- Holds a soft lithium pouch pack, 34 × 30 × 19 mm, in a small robot that is thrown and falls 9 m. 400 a year.
- Datum: middle of the pack, x along its 34 mm, z = 0 on the two metal supports beneath.
- Supports: one from x = -11.6 to -3.6, another from 9.4 outward. Two blocks of the hull, one on each wall and 18 mm apart, end at x = -19.1; they rise to z = 0.8 and meet the hull walls in 5.5 mm corners. The gaps between are free for 2.5 mm below z = 0.
- Hull walls stand at y = ±19. A steel holder has legs at x = ±18.1 and its lid at z = 22.5. The -x leg is open 18 mm wide above z = 15.5, for the leads, and below z = 4.4; the other is open 23 mm wide below z = 3.6.
- Inside go 0.5 mm tape under the pack, 0.7 mm foam on each 34 mm flank, and 1.8 mm foam under the lid.
- Leads leave at the -x end, by the lid, and must not chafe.
- Two 0.8 mm wires run along one hull wall, within 2 mm of it and below z = 1.
- Landing: the pack pushes with 0.7 kN toward a hull wall, or 1.3 kN endways.

A pouch has no strength of its own, so every face needs backing, and the tray must not shift or it will work the leads.

- **Process:** the box has ribs below, pads outside and thin walls. Sintered PA12 makes that without a tool or supports, and it insulates the pack from steel edges.
- **Ends:** 0.9 mm walls are enough, as the holder's legs stand 0.1 mm behind them. The weakest spot is below the notch, where the wall stands 2.2 mm free in the leg's window: 1.3 kN on 30 × 19 mm is 2.3 MPa, and bends it to 41 MPa, against about 48 for PA12.
- **Sides:** nothing stands close behind these 1 mm walls. Pads 26 mm long bring the width to 37.7 mm, 0.15 mm short of each hull wall. They take 700 N on 26 × 17.9 mm, or 1.5 MPa. They start 3.3 mm up, so the wires pass beneath.
- **Keys:** two ribs, 2.2 mm deep, drop between blocks and supports with 0.15 mm of play at each end, and lock the tray lengthways.
- **Corners:** the box's two upright outer edges at -x are rounded by 1 mm, and clear the rounding beside the blocks by 0.45 mm. Square ones would clear it by only 0.06 mm, and touch it before the pads reach the hull wall.
- **Leads:** a notch 14 × 3.5 mm with 2 mm corners gives them a nylon edge to lie on.

The model, in build123d:

```python
"""Battery tray. A sintered nylon box round the pouch, about the pack's middle with z = 0 under its floor.

Its ribs lock between the hull's blocks and the two metal supports, so that it stays put and the leads stay still."""

from build123d import *

BODY_L = 140
BODY_H = 48
WALL, ROOM_R = 5, 11
ROOM_L, ROOM_H = BODY_L - 2 * WALL, BODY_H - 2 * WALL
BLOCK_W, BLOCK_Y, DEEP_R = 25, 9, 5.5
BRACKET_X = 24
BRACKET_W = 8
MOUNT_IN = 41
PACK_L = 34
PACK_H = 30
PACK_X = 31.6
TRAY_FLOOR, TRAY_WALL, TRAY_END, TRAY_H, TRAY_PLAY, TRAY_KEY = 1.2, 1, 0.9, 21.2, 0.1, 2.2
TRAY_PAD_L, TRAY_PAD_UP = 26, 3.3  # pads bear on the hull walls; the two wires pass beneath them
TRAY_NOTCH_W, TRAY_NOTCH_DEPTH, TRAY_NOTCH_R = 14, 3.5, 2  # the leads leave over this edge, 2 mm short of any steel
TRAY_CORNER_R = 1  # clears the rounding beside the hull's blocks
CUSHION_ROOM = 0.7
UP = (Align.CENTER, Align.CENTER, Align.MIN)


def level(z):
    return Plane.XY.offset(z)


def outline(corners):
    """A face through corners (x, y) or (x, y, radius)."""
    with BuildSketch() as sketch:
        Polygon(*[c[:2] for c in corners], align=None)
        for x, y, *radius in corners:
            if radius:
                fillet(sketch.vertices().sort_by_distance((x, y, 0))[0], radius[0])
    face = sketch.sketch.face()
    return face if face.normal_at().Z > 0 else -face


def lower_room(x=ROOM_L / 2, corner=ROOM_R):
    """The hull's opening at the height of the ribs, about the hull's middle, which lies PACK_X from the pack's; a block stands on each wall there."""
    y, b = ROOM_H / 2, BLOCK_W / 2
    upper = [(x, y, corner), (b, y, DEEP_R), (b, BLOCK_Y, 2), (-b, BLOCK_Y, 2), (-b, y, DEEP_R), (-x, y, corner)]
    return outline(upper + [(-u, -v, r) for u, v, r in upper])


length, width, bay = PACK_L + 2 * TRAY_PLAY, PACK_H + 2 * CUSHION_ROOM, Pos(-PACK_X, 0) * lower_room()
keys = [(BLOCK_W / 2, BRACKET_X - BRACKET_W / 2), (BRACKET_X + BRACKET_W / 2, MOUNT_IN)]
with BuildPart() as part:
    Box(length + 2 * TRAY_END, width + 2 * TRAY_WALL, TRAY_H, align=UP)
    fillet(part.edges().filter_by(Axis.Z).group_by(Axis.X)[0], TRAY_CORNER_R)  # the upright edges next to the blocks
    with Locations(level(TRAY_PAD_UP)):
        Box(TRAY_PAD_L, ROOM_H - 3 * TRAY_PLAY, TRAY_H - TRAY_PAD_UP, align=UP)
    with Locations(level(TRAY_FLOOR)):
        Box(length, width, TRAY_H, align=UP, mode=Mode.SUBTRACT)
    with BuildSketch(Plane.YZ):
        with Locations((0, TRAY_H)):
            RectangleRounded(TRAY_NOTCH_W, 2 * TRAY_NOTCH_DEPTH, TRAY_NOTCH_R)
    extrude(amount=-length, mode=Mode.SUBTRACT)
    with BuildSketch():
        for start, end in keys:
            with Locations(((start + end) / 2 - PACK_X, 0)):
                Rectangle(end - start, width)
        add(bay, mode=Mode.INTERSECT)
        offset(amount=-1.5 * TRAY_PLAY, kind=Kind.INTERSECTION)
    extrude(amount=-TRAY_KEY)

result = part.part
```
